The right side of a mower's 74 kg cutting deck hangs from two parallel crank arms by this part, which must also be the deck's lowest point and slide over the ground. From the cutter's axis at the deck plate's top face, with x rearward, y right and z up, the arms' inner faces are at y 368, and their 12 mm pins, in bushes 14 mm outside with 1 mm flanges, are at x −94 and 299, z −4. The deck plate ends at y 343, but its round part reaches y 353 between x −103 and 83; it takes M10 bolts from below at x −200 and 256, y 330, in slots that allow 3 mm sideways; the blades' edge is at z −64 and the skirt ends at z −70. If the lift presses it onto a stone, it takes 1,750 N upward. Make 300 a year.

One 8 mm S235 plate does all three jobs: it hangs, holds and slides. It is laser-cut, two tabs are bent inward over the deck plate, and it is powder coated.

The upright web lies from y 358.8 to 366.8, which leaves 1.2 mm to the crank arms for the bushes' 1 mm flanges. Its two eyes are reamed to 14 mm for those bushes.

The tabs are 32 mm wide and tapped M10. The deck is raised against them and bolted from below, so nobody has to hold a nut above it.

The lower edge is at z −72, 2 mm below the skirt and 8 mm below the blades. Both ends rise 30 mm with rounded corners, so the rail rides over bumps forward and backward.

Between the eyes the web is 58 mm deep. With 1,750 N at mid-span it bends at 1,750 × 393 / 4 / 4,485 = 38 MPa.

CAD program (OpenSCAD, mm):

```openscad
// Right deck rail.

$fn = 96;
eps = 0.01;

LINK_T = 8;
PIVOT_XS = [-345, 48];
CRANK_Y = 368;
EYE_D = 14;
LINK_Y = CRANK_Y - LINK_T - 1.2;
EDGE_Z = -64;
DECK_PIN = [-94, -4];
SKID_Z = EDGE_Z - 8;
RAIL_TABS = [-200, 256];
RAIL_TAB_W = 32;
RAIL_BEND_R = 12;
RAIL_BOLT_Y = 330;
RAIL_BOLT_D = 10;
EYE_R = 13;
SKID_R = 60;

SPAN = PIVOT_XS[1] - PIVOT_XS[0];

front = DECK_PIN[0];
z = DECK_PIN[1];
y = LINK_Y + LINK_T;
edge = -RAIL_BEND_R - 2;
half = RAIL_TAB_W / 2;
rear = front + SPAN;
nose = RAIL_TABS[0] - half;

// The arc of radius r that rounds corner p between its neighbours a and b.
function arc(a, p, b, r, steps = 24) =
    let (
        u = (a - p) / norm(a - p),
        v = (b - p) / norm(b - p),
        h = acos(u * v) / 2,
        c = p + (u + v) / norm(u + v) * r / sin(h),
        s = p + u * r / tan(h) - c,
        from = atan2(s[1], s[0]),
        sweep = sign(cross(v, u)) * (180 - 2 * h)
    )
    [for (i = [0:steps]) c + r * [cos(from + sweep * i / steps), sin(from + sweep * i / steps)]];

function xy(p) = [p[0], p[1]];

// A polygon of [x, y, corner radius] points.
module rounded_polygon(points) {
    n = len(points);
    polygon([
        for (i = [0:n - 1])
            let (p = points[i])
            each p[2] == 0
                ? [xy(p)]
                : arc(xy(points[(i + n - 1) % n]), xy(p), xy(points[(i + 1) % n]), p[2])
    ]);
}

function eye(x) = [
    [x + 14, z + 14, EYE_R],
    [x - 14, z + 14, EYE_R],
    [x - 14, edge, 0]
];

// The upright sheet, with the skid along its lower edge.
module web() {
    translate([0, y, 0])
        rotate([90, 0, 0])
            linear_extrude(LINK_T)
                rounded_polygon(concat(
                    [
                        [nose, SKID_Z + 30, 0],
                        [nose + 50, SKID_Z, SKID_R],
                        [rear - 36, SKID_Z, SKID_R],
                        [rear + 14, SKID_Z + 30, 0]
                    ],
                    eye(rear),
                    [[front + 14, edge, 0]],
                    eye(front),
                    [[nose, edge, 0]]
                ));
}

// A tab bent inwards from the top of the web, its leg running down into it.
module tab(x) {
    translate([x - half, 0, 0])
        rotate([90, 0, 90])
            linear_extrude(RAIL_TAB_W)
                rounded_polygon([
                    [y - LINK_T, edge - LINK_T, 0],
                    [y, edge - LINK_T, 0],
                    [y, LINK_T, RAIL_BEND_R + LINK_T],
                    [RAIL_BOLT_Y - 14, LINK_T, 0],
                    [RAIL_BOLT_Y - 14, 0, 0],
                    [y - LINK_T, 0, RAIL_BEND_R]
                ]);
}

// Hangs in the cranks by its eyes; the deck is bolted up to its tabs. Its lower edge is a skid, the deck's lowest part.
module right_deck_rail() {
    difference() {
        union() {
            web();
            for (x = RAIL_TABS)
                tab(x);
        }
        for (x = [front, rear])
            translate([x, y + eps, z])
                rotate([90, 0, 0])
                    cylinder(d = EYE_D, h = LINK_T + 2 * eps);
        for (x = RAIL_TABS)
            translate([x, RAIL_BOLT_Y, -eps])
                cylinder(d = RAIL_BOLT_D, h = LINK_T + 2 * eps);
    }
}

right_deck_rail();
```
